- Hollow rod that slides through the floor of a vacuum furnace. Inside it, a free 16 mm rod carries the crucible's weight to a balance in a box below, and must touch nothing.
- The box must share the chamber's pressure through this rod.
- Datum: the floor of the socket in the box's lid. The socket is threaded M24 x 1.5 up to 13.5 mm, then 25 mm plain to its mouth at 29 mm. The joint must be vacuum-tight.
- Three lip seals for a 25 mm rod rub on it between 43 and 164 mm, over a 100 mm stroke. Their free bore is 24.7 mm.
- The crucible's support begins at 302 mm and must stay clear.
- The seals are slipped on from above. For service the rod is unscrewed and drawn up through the chamber.
- 1.3e-5 mbar inside, or argon up to 20 kPa over the atmosphere.
- 20 a year.

A tube does three jobs here: it slides in the seals, shields the weighing rod, and joins the box's gas space to the chamber's. Its 19 mm bore leaves 1.5 mm all round the 16 mm rod. The wall is 3 mm, or 1.45 mm in the thread's relief; there air pressure stresses it by only 0.1 x 11 / 1.45 = 0.8 MPa.

I turn it from 304, which suits the vacuum, gun-drill the bore, and grind the outside to 24.96 mm for the lips. It is 296 mm long and so ends 6 mm below the crucible's support.

At the foot, an O-ring of 2 mm cord lies in the thread's 21.9 mm relief, inside the 25 mm bore. The gap of 1.55 mm squeezes it by 22%.

The tip is reduced to 21.9 mm, with a 4 mm cone behind it that opens the lips gently. A 4 mm cross hole in the tip takes a pin spanner from above. Its edges can't cut the lips, which are 24.7 mm wide.

The foot has a cone too, for the rod goes back down through the seals after service. A square 24.96 mm shoulder above the relief would stand 0.13 mm proud of the lips all round, and could cut them. So a smooth cone leads from 24 mm at the relief to the full 24.96 mm over a length of 1.5 mm. Below it the O-ring keeps a square wall 1.05 mm high, the same as on the thread's side.

The part in build123d (millimetres):

```python
"""Crucible rod. It slides in the cooled seals; the weigh rod stands free in its bore. An O-ring lies in the thread's relief. A pin spanner in its tip unscrews it, and it lifts out through the chamber."""

from build123d import *

RIGHT = Vector(1, 0, 0)
UP = Vector(0, 0, 1)
ORIGIN = (0, 0, 0)
M24_FINE = (24, 1.5)
RUNNING = 0.04
ROD_D = 25
PIN_D = 3
LIFT_RANGE = (-70, 30)
LIFT_WHEEL_Z = 598
JACK_H = 50
LIFT_PLATE = 20
JACK_Z = LIFT_WHEEL_Z - JACK_H / 2
BAR_TOP = JACK_Z - LIFT_PLATE
SLIDE_H = 80
SLIDE_Z = BAR_TOP - SLIDE_H - LIFT_RANGE[1]
CELL_ARM_T = 20
BOX_H = 82
BOX_Z = SLIDE_Z + CELL_ARM_T
ROD_BORE = 19
ROD_TOP_GAP = 6
LID_BOSS_H = 32
ROD_SOCKET = 29
ROD_NECK = 21.9
ROD_NOSE = 5.5
ROD_THREAD_Z = 13.5
ROD_SHOULDER = 16.5
ROD_LEAD_L = 1.5  # a cone that opens the lips when the rod goes back down
ROD_TIP_L = 14
CRUCIBLE_ROD_Z = BOX_Z + BOX_H + LID_BOSS_H - ROD_SOCKET
SEAT_Z = 850
STANDING = (Align.CENTER, Align.CENTER, Align.MIN)
CUT = Mode.SUBTRACT


def on(point, along=UP, across=None):
    """A place whose z points along, and whose x points across."""
    along = Vector(along).normalized()
    return Location(Plane(point, x_dir=across or (UP.cross(along) if abs(along.Z) < 0.999 else RIGHT), z_dir=along))


def boss(d, length, points=(ORIGIN,), along=UP, mode=Mode.ADD):
    with Locations(*[on(p, along) for p in points]):
        Cylinder(d / 2, length, align=STANDING, mode=mode)


def drill(d, depth, points=(ORIGIN,), along=UP):
    boss(d, depth, points, along, CUT)


def cross_hole(z, d=PIN_D, along=RIGHT):
    drill(d, 80, [Vector(0, 0, z) - along * 40], along)


def spin(profile, place=Location(), mode=Mode.ADD, arc=360):
    """Revolves (radius, height) points about the z of place."""
    with BuildSketch(Plane(place * Location(Plane.XZ))) as half:
        Polygon(*profile, align=None)
    revolve(half.sketch, Axis.Z.located(place), arc, mode=mode)


r, neck, thread, bore = (ROD_D - RUNNING) / 2, ROD_NECK / 2, M24_FINE[0] / 2, ROD_BORE / 2
length = SEAT_Z - ROD_TOP_GAP - CRUCIBLE_ROD_Z
with BuildPart() as rod:
    spin([(bore, 0), (neck, 0), (neck, ROD_NOSE), (thread, ROD_NOSE + 1), (thread, ROD_THREAD_Z), (neck, ROD_THREAD_Z), (neck, ROD_SHOULDER), (thread, ROD_SHOULDER), (r, ROD_SHOULDER + ROD_LEAD_L),
          (r, length - ROD_TIP_L - 4), (neck, length - ROD_TIP_L), (neck, length), (bore, length)])
    cross_hole(length - ROD_TIP_L / 2, 4)

result = rod.part
```
